- Two of these, 72 apart on a round aluminium tube (40 outside, 4 wall), carry a pair of drone motors, one above and one below.
- Datum: the tube's axis and the block's mid-plane.
- Each motor stands on a sheet channel that straddles the block. The channels' legs lie on two upright planes, 26 to either side of the axis. One M5 screw passes each leg on the mid-plane, 20.5 above the axis for the upper channel and 20.5 below for the lower.
- Peak load: 445 N upward on each block. If one motor stops, the other twists the pair by 22 N m about the vertical.
- The block must keep its angle on the tube during assembly.
- Room along the tube: 8.5 to each side of the mid-plane, as a trimmed cable slot begins there.
- Outdoors, with vibration. 800 a year.

The block turns a round tube into two flat flanks, 52 apart, with threads in them. A clamp would need screws and ears where the channels lie, so I bond it: the bore is 40.4, which leaves 0.2 for epoxy all round.

It is milled from 6061-T6 plate, 16 thick, inside the 17 that the slot leaves. The twist of 22 N m becomes 22 / 0.072 = 306 N on each block, which is small for this section.

The four M5 threads enter from the flanks, 13 deep. At 20.5 from the middle they pass beside the bore and leave 2 mm of metal at their ends.

A 4 mm pin goes through one flank into the tube, on the side where vertical bending is least. It sets the angle while the glue cures. The bore's edges have 0.5 chamfers, and the outer corners a radius of 3.

The model, in build123d:

```python
"""Pod block. Bonded on an outer spar; it carries both motor seats. The spar runs along z, and x is up."""

from build123d import *

GLUE = 0.2
DOWEL = (8, 10)
CLOCK_PIN = (4, 10)
PRESS = 0.02
BLOCK_T = 16
BLOCK_CORNER = 3
BLOCK_CHAMFER = 0.5
BLOCK_THREAD_L = 13
OUTER_SPAR_D = 40
POD_BLOCK = 52
POD_BLOCK_HOLES = 41
SIDES = (1, -1)


def block_holes(size, spacing):
    return [Plane((x * spacing / 2, side * size / 2, 0), z_dir=(0, side, 0)) for side in SIDES for x in SIDES]


def pin_seat(d, z=0):
    """Where a clocking pin enters a round or square of this size from +y."""
    return Plane((0, d / 2, z), z_dir=(0, 1, 0))


size = POD_BLOCK
tube = OUTER_SPAR_D
spacing = POD_BLOCK_HOLES
thickness = BLOCK_T
pin = pin_seat(POD_BLOCK)
dowels = ()

with BuildPart() as p:
    with BuildSketch():
        RectangleRounded(size, size, BLOCK_CORNER)
        Circle(tube / 2 + GLUE, mode=Mode.SUBTRACT)
    extrude(amount=thickness / 2, both=True)
    chamfer(p.edges().filter_by(GeomType.CIRCLE).filter_by(lambda e: e.radius > tube / 2), BLOCK_CHAMFER)
    with Locations(*block_holes(size, spacing)):
        Hole(2.5, BLOCK_THREAD_L)
    for seat, d in ((pin, CLOCK_PIN[0]), *[(seat, DOWEL[0]) for seat in dowels]):
        with Locations(seat):
            Hole((d - PRESS) / 2, size / 4)

result = p.part
```
